A quadcopter's flight camera needs a housing that protects it and holds its angle; 150 a year. Datum: craft centre on the floor plate's top, y rearward.

- Camera: 19 mm square, M2 threads in both sides at the pivot, y -71.5, z 13.5. The 14 mm lens reaches 12 ahead of the pivot, the body from 4 ahead to 8 behind.
- Tilt: 15 to 55 degrees up, with positive ends, set with a hand tool. It goes in from behind.
- Each side screw pulls through a loose insert let into the housing's outer face.
- Two 5 mm posts stand at (±12.25, -61.5), up to a roof plate at z 30 that must rest on the posts alone. The plate's front edge is at y -67.5, notched back to -65 over the middle 15 mm.
- M3 screws come up through the floor at (±11.5, -81).
- A 24 mm bar ties the rear of the side walls at y -45, z 26, with M2 screws.
- Propeller discs come to 21.3 from the centre line.
- It takes frontal crashes.

The housing itself is the clamp. A 1 mm pad inside each wall stands at 9.5 mm from the centre, so the side screws draw the walls straight onto the 19 mm camera. Slackened, they let it tilt until ribs stop its front face at 15 and 55 degrees.

The rim leans back 25 degrees and lies 16 mm ahead of the pivot, so even at 55 degrees the lens is 2 mm behind it. Notches 2 mm deep at each side widen the view, and there the lens comes level with the rim.

Bores of 5.4 mm slide over the posts, which take the push of a crash. Holes 4 mm across and 5 deep take heat-set M3 inserts for the floor screws. Under the roof plate the walls stop 0.2 mm short of it.

Beside the propellers the body is 33 mm wide and clears them by nearly 5 mm. PA12 is tough, and powder printing makes the facets, ribs and pockets in one piece, printed upright to keep the bores round.

The part in CadQuery (millimetres):

```python
"""Nose. z = 0 lies 4.5 under the floor plate's top."""

import math
import cadquery as cq

GUARD_FLOOR = 4.5
TOP_T = 2
STANDOFF_L = 30
ARM_Z = GUARD_FLOOR
TOP_Z = ARM_Z + STANDOFF_L
ROOF = TOP_Z + TOP_T
M2_PRINTED = 2.4
LEAD_IN = 0.4
STACK = 30.5  # here the length of the cut between the rear side walls
SPINE = 15.5
STANDOFF_D = 5
STANDOFF_X = 12.25
STANDOFF_Y = (-61.5, -27.5, 29, 85.5)
CHIN_X, CHIN_Y = 11.5, -81
TOP_EDGE = [(7.5, -65, 1.5), (9.5, -67.5, 2), (SPINE, -67.5, 3.5), (SPINE, -24, 6), (20.5, -16, 3), (20.5, -11, 2), (18.2, -9, 2), (18.2, 12, 2), (20.5, 14, 2),
            (20.5, 19, 3), (SPINE, 26, 8), (SPINE, 58, 2), (17.7, 61, 2), (17.7, 67, 2), (SPINE, 70, 2), (SPINE, 90, 3.5), (10, 90, 2.5), (7.5, 87, 2)]
PIVOT_Y = -71.5
PIVOT_Z = 18
TILT_MIN = 15
TILT_MAX = 55
CAMERA_W = 19
CAMERA_FRONT = 4
RIM_LEAN, RIM_OUT, RIM_NOTCH, WINDOW_BACK = 25, 16, 2, 8
RIM = [(5.3, -17), (13.5, -14), (15.2, -8), (15.6, 10), (14.2, 17), (5.5, 19.5)]  # across and up, in the rim's plane
RIM_WINDOW = [(5, -12.7, 10), (10.3, -10.6, 6), (12.5, -7.4), (12.5, 9.9), (10.3, 12.6, 6), (5.4, 14.4, 10)]
NOTCH_FOOT, NOTCH_MOUTH = (-7.4, 9.9), (-10.1, 12.3)
NOSE_X, NOSE_TOP_X, SHOULDER_Z, NOSE_INSIDE, NOSE_REAR_INSIDE = 16.5, 16, 27.5, 10.5, 12
NOSE_JOINT = -62  # the faceted front meets the flat side walls here
NOSE_FACETS = [(4.5, -74, 42.3), (4.9, -65.5, 39.5), (16, -75, 36.5), (NOSE_TOP_X, NOSE_JOINT, TOP_Z), (NOSE_X, -73, 31), (NOSE_X, NOSE_JOINT, SHOULDER_Z), (NOSE_X, -80.5, 18),
               (15.5, -84.5, 10.5), (NOSE_X, -70, 7.5), (13.5, -85, ARM_Z), (SPINE, -82.5, ARM_Z), (NOSE_X, NOSE_JOINT, ARM_Z)]
BROW_VALLEY = [(5, -65, 39.8), (4.8, -74, 42.5), (5.6, -77.5, 42.7), (14.4, -78.6, 40.4), (17, -75, 36.4), (17, -67.8, 33.8), (9.8, -67.8, 34), (7.5, -65, 35)]
RIM_BEVEL = [(11.5, 19, 0.2), (13.5, 10.5, 0.2), (17.5, 10.5, -3), (15.5, 19, -3)]  # across, up and out, at both upper corners of the rim
CHEEK_FLOOR, CHEEK_IN, CHEEK_OUT = 14.8, [(7, 9.2), (-1.5, 8.4), (-6.8, 0), (-3.3, -8.4), (6.3, -10.5)], [(7.8, 10.4), (-5, 12), (-11.5, 0.5), (-7.5, -11.5), (7.5, -12.5)]  # y and z about the pivot
NOSE_NOTCH, NOSE_NOTCH_D = (-44.5, 14.5), 4.5
NOSE_TOP = TOP_Z - 0.2  # the top plate bears on the standoffs alone
NOSE_REAR = [(-46, ARM_Z), (-42.5, 26), (-44, TOP_Z)]
CAMERA_ROOM = [(-79, ARM_Z - 1), (-85, 11), (-84.5, 21), (-77, 34.5), (-70, 33), (-66, 29.5), (-57.5, 29.5), (-57.5, ARM_Z - 1)]
STOP_X, STOP_L, CAMERA_PAD_D = 7.6, 10, 9
CHIN_BOSS = [(-77, ARM_Z - 1), (-77, 8.5), (-80, 10.8), (-86, 10.8), (-86, ARM_Z - 1)]
CHIN_NUT_D = 4
CHIN_HOLE_L = 5
EAR_Y, EAR_Z, EAR_R, EAR_HEX, EAR_SEAT = -45, 30.5, 5, 5.6, 14
BUMPER_X, BUMPER_Y, BUMPER_TOP = 18, (-60, -47.5), 11
SLIDE_D = STANDOFF_D + 0.4  # printed bores that slide over the standoffs
BORE_WALL = 1.2  # between a standoff's bore and the insert's pocket
INSERT = [(7.4, 9.8, 1), (-2, 8.4, 3), (-7.2, 0, 3), (-3.5, -8.6, 2.5), (6.8, -10.8, 2.5)]  # y and z about the pivot
INSERT_SEAT = 13.3
INSERT_PLAY = 0.15
MOUNT_T = 4


def rounded(corners):
    """A closed wire through corners (x, y) or (x, y, radius)."""
    wire = cq.Wire.makePolygon([cq.Vector(*c[:2]) for c in corners], close=True)
    for x, y, *radius in corners:
        if radius:
            corner = min(wire.Vertices(), key=lambda v: (v.Center() - cq.Vector(x, y)).Length)
            wire = wire.fillet2D(radius[0], [corner])
    return wire


def both_sides(half):
    return half + [(-x, *rest) for x, *rest in reversed(half)]


def turned(corners, angle):
    c, s = math.cos(math.radians(angle)), math.sin(math.radians(angle))
    return [(x * c - y * s, x * s + y * c, *rest) for x, y, *rest in corners]


def hull(corners):
    """The convex solid that spans the corners."""
    points = [cq.Vector(p) for p in corners]
    faces = {}
    for i, a in enumerate(points):
        for j, b in enumerate(points[:i]):
            for c in points[:j]:
                normal = (b - a).cross(c - a)
                if normal.Length < 1e-6:
                    continue
                normal = normal.normalized()
                heights = [(p - a).dot(normal) for p in points]
                if max(heights) > 1e-6 and min(heights) < -1e-6:
                    continue  # corners on both sides: not an outer face
                on = tuple(k for k, h in enumerate(heights) if abs(h) < 1e-6)
                if on in faces:
                    continue
                middle = sum((points[k] for k in on), cq.Vector()) * (1 / len(on))
                u = (a - middle).normalized()
                v = normal.cross(u)
                ring = sorted((points[k] for k in on), key=lambda p: math.atan2((p - middle).dot(v), (p - middle).dot(u)))
                faces[on] = cq.Face.makeFromWires(cq.Wire.makePolygon(ring, close=True))
    return cq.Solid.makeSolid(cq.Shell.makeShell(list(faces.values())))


def facing(lean):
    """The plane through the camera's pivot that looks forward and up by lean."""
    return cq.Plane((0, PIVOT_Y, PIVOT_Z), (1, 0, 0), (0, -math.cos(math.radians(lean)), math.sin(math.radians(lean))))


def bore(x, y, diameter, length):
    """A bore up from the floor, with a lead-in."""
    r = diameter / 2
    return (
        cq.Workplane("XZ", origin=(x, y, ARM_Z))
        .polyline([(0, 0), (r + LEAD_IN, 0), (r, LEAD_IN), (r, length), (0, length)])
        .close()
        .revolve(360, (0, 0, 0), (0, 1, 0))
    )


rim = cq.Workplane(facing(RIM_LEAN)).workplane(offset=RIM_OUT).plane
side = cq.Plane.named("YZ", (0, PIVOT_Y, PIVOT_Z))

nose = cq.Workplane(obj=hull([rim.toWorldCoords(p) for p in both_sides(RIM)] + both_sides(NOSE_FACETS)))

# flat side walls with their ears
walls = (
    cq.Workplane("YZ")
    .polyline([(NOSE_JOINT, ARM_Z), *NOSE_REAR, (NOSE_JOINT, TOP_Z)])
    .close()
    .extrude(NOSE_X, both=True)
    .union(cq.Workplane("YZ").moveTo(EAR_Y, EAR_Z).circle(EAR_R).extrude(NOSE_X, both=True))
    .intersect(
        cq.Workplane("XZ")
        .polyline(both_sides([(NOSE_X, ARM_Z), (NOSE_X, SHOULDER_Z), (NOSE_TOP_X, TOP_Z)]))
        .close()
        .extrude(-NOSE_JOINT)
    )
)
foot = [(NOSE_X, y + way, z) for y, way in zip(BUMPER_Y, (-1.5, 1)) for z in (ARM_Z, BUMPER_TOP + 2)]
bumpers = hull(both_sides(foot + [(BUMPER_X, y, z) for y in BUMPER_Y for z in (ARM_Z, BUMPER_TOP)]))
nose = nose.union(walls).union(bumpers)
nose = nose.cut(
    cq.Workplane("XY", origin=(0, 0, NOSE_TOP))
    .polyline(both_sides([(7.3, TOP_EDGE[0][1] - 0.3), (9.3, TOP_EDGE[1][1] - 0.3), (2 * NOSE_X, TOP_EDGE[1][1] - 0.3), (2 * NOSE_X, 0)]))
    .close()
    .extrude(MOUNT_T * 3)
)

# the window, and the notches that widen the lens's field at each side
nose = nose.cut(
    cq.Workplane(rim).placeSketch(cq.Sketch().face(rounded(both_sides(RIM_WINDOW)))).extrude(WINDOW_BACK - RIM_OUT)
)
notch = [(NOTCH_MOUTH[0], 0), (NOTCH_FOOT[0], -RIM_NOTCH), (NOTCH_FOOT[1], -RIM_NOTCH), (NOTCH_MOUTH[1], 0), (0, RIM_NOTCH)]
nose = nose.cut(
    cq.Workplane(cq.Plane(rim.origin, rim.yDir, rim.xDir)).polyline(notch).close().extrude(2 * NOSE_X, both=True)
)

# the camera's room; a rib on each side ends its tilt both ways
nose = nose.cut(cq.Workplane("YZ").polyline(CAMERA_ROOM).close().extrude(STOP_X, both=True))
half = (TILT_MAX - TILT_MIN) / 2
apex = turned([(-CAMERA_FRONT / math.cos(math.radians(half)), 0)], -TILT_MIN - half)[0]
rib = [apex, *turned([(-CAMERA_FRONT, STOP_L), (-RIM_OUT, STOP_L)], -TILT_MIN), *turned([(-RIM_OUT, -STOP_L), (-CAMERA_FRONT, -STOP_L)], -TILT_MAX)]
room = (
    cq.Workplane("YZ")
    .polyline(CAMERA_ROOM)
    .close()
    .extrude(NOSE_INSIDE, both=True)
    .cut(cq.Workplane(side).polyline(rib).close().extrude(NOSE_INSIDE, both=True))
    .cut(cq.Workplane("YZ").polyline(CHIN_BOSS).close().extrude(NOSE_INSIDE, both=True))
)
nose = nose.cut(room).cut(
    cq.Workplane("XY", origin=(0, CAMERA_ROOM[-1][0], 0))
    .box(2 * NOSE_REAR_INSIDE, STACK, 2 * ROOF, centered=(True, False, False))
)

# a pad on each wall bears on the camera, with a lead-in all round
pad_t = NOSE_INSIDE - CAMERA_W / 2
for way in (1, -1):
    nose = nose.union(
        cq.Workplane(
            obj=cq.Solid.makeCone(
                CAMERA_PAD_D / 2,
                CAMERA_PAD_D / 2 + 2 * pad_t,
                pad_t,
                cq.Vector(way * CAMERA_W / 2, PIVOT_Y, PIVOT_Z),
                cq.Vector(way, 0, 0),
            )
        )
    )

# all that one side lacks
insert_outline = rounded(INSERT).offset2D(INSERT_PLAY)[0]
cuts = (
    cq.Workplane(side)
    .workplane(offset=INSERT_SEAT)
    .placeSketch(cq.Sketch().face(insert_outline))
    .extrude(NOSE_X - INSERT_SEAT)
    .union(hull([(x, PIVOT_Y + y, PIVOT_Z + z) for x, edge in ((CHEEK_FLOOR, CHEEK_IN), (NOSE_X + 0.1, CHEEK_OUT)) for y, z in edge]))
    # the wall runs on round the standoff
    .cut(cq.Workplane("XY", origin=(STANDOFF_X, STANDOFF_Y[0], ARM_Z)).circle(SLIDE_D / 2 + BORE_WALL).extrude(STANDOFF_L))
    .union(bore(STANDOFF_X, STANDOFF_Y[0], SLIDE_D, STANDOFF_L))
    .union(cq.Workplane(side).circle(M2_PRINTED / 2).extrude(NOSE_X))
    .union(
        cq.Workplane("YZ", origin=(EAR_SEAT, EAR_Y, EAR_Z))
        .polygon(6, EAR_HEX, circumscribed=True)
        .extrude(NOSE_X - EAR_SEAT)
    )
    .union(
        cq.Workplane("YZ", origin=(NOSE_INSIDE, 0, 0))
        .moveTo(EAR_Y, EAR_Z)
        .circle(M2_PRINTED / 2)
        .moveTo(*NOSE_NOTCH)
        .circle(NOSE_NOTCH_D / 2)
        .extrude(BUMPER_X - NOSE_INSIDE)
    )
    .union(bore(CHIN_X, CHIN_Y, CHIN_NUT_D, CHIN_HOLE_L))
    .union(hull([(x, y, z + rise) for x, y, z in BROW_VALLEY for rise in (0, MOUNT_T * 3)]))
    .union(hull([rim.toWorldCoords((x, y, z + rise)) for x, y, z in RIM_BEVEL for rise in (0, RIM_OUT)]))
)
nose = nose.cut(cuts).cut(cuts.mirror("YZ"))

result = nose
```
